Design a bearing for a slow crankshaft in a battery ornament; the same piece serves at both ends.

The shaft is 2 mm stainless wire and turns at 30 rpm, with a radial load of up to 8 N. Each support is a beech board 3 mm thick, whose inner face is the datum. The outer end of the bearing must not stand proud of the board: at one end a wall lies behind it, at the other a pulley hub runs 0.1 mm away.

At the first end, the shaft stops 2.4 mm behind the datum, its tip chamfered 0.3 mm, and is straight only up to the datum. Inside it the wire bends away at a centre-line radius of 2.5 mm. At the second end, a loose washer on the shaft, 5 mm outside and 2.2 mm inside, runs against the bearing's inner face. At most 0.7 mm may stand inside the datum. It will see a drop of oil at assembly and none after that. 800 a year.

Brass runs well on stainless wire at this pace, and C360 turns cleanly from bar. The shank is 4 mm across and 3 mm long, flush with the outside of the board, and is glued into a 4.05 mm hole. A 6 mm flange, 0.6 mm thick, sets the depth and gives the washer a metal face.

The bore is 2.1 mm. The bend is the awkward part: 0.6 mm inside the datum the wire has already moved 0.07 mm off its axis, more than the 0.05 mm of clearance. A plain bore up to the flange face would bind. I countersink the mouth 0.8 mm deep at 90°, so the plain bore starts 0.2 mm behind the datum, where the shaft is still straight.

The mouth is 3.7 mm wide, which leaves the 5 mm washer a ring to run on. The remaining 2.8 mm of bore carries 8 / (2 × 2.8) = 1.4 MPa at the second end. At the first, the shaft bears on only 2.4 - 0.2 - 0.3 = 1.9 mm of it, which makes 8 / (2 × 1.9) = 2.1 MPa, still light for oiled brass at 30 rpm. A 0.3 mm chamfer leads the shank into its hole.

The part in FreeCAD (millimetres):

```python
"""Bush."""

import FreeCAD as App
import Part
from FreeCAD import Vector

BUSH_D = 4
BUSH_BORE = 2.1
BUSH_FLANGE = 6
BUSH_FLANGE_THICK = 0.6
BUSH_MOUTH = 0.8  # depth of the countersink, which keeps the shaft's bend at the first end clear of the plain bore
SUPPORT = 3
EDGE = 0.3  # lead-in chamfer on the shank

shank = Part.makeCylinder(BUSH_D / 2, SUPPORT)
shank = shank.makeChamfer(
    EDGE,
    [e for e in shank.Edges if isinstance(e.Curve, Part.Circle) and e.BoundBox.ZMin > SUPPORT / 2],
)
low = Vector(0, 0, -BUSH_FLANGE_THICK)
flange = Part.makeCylinder(BUSH_FLANGE / 2, BUSH_FLANGE_THICK, low)
bush = shank.fuse(flange).removeSplitter()

bore = Part.makeCylinder(BUSH_BORE / 2, BUSH_FLANGE_THICK + SUPPORT + 2, low - Vector(0, 0, 1))
mouth = Part.makeCone(BUSH_BORE / 2 + BUSH_MOUTH, BUSH_BORE / 2, BUSH_MOUTH, low)
bush = bush.cut(bore).cut(mouth).removeSplitter()

result = bush
Part.show(result)
```
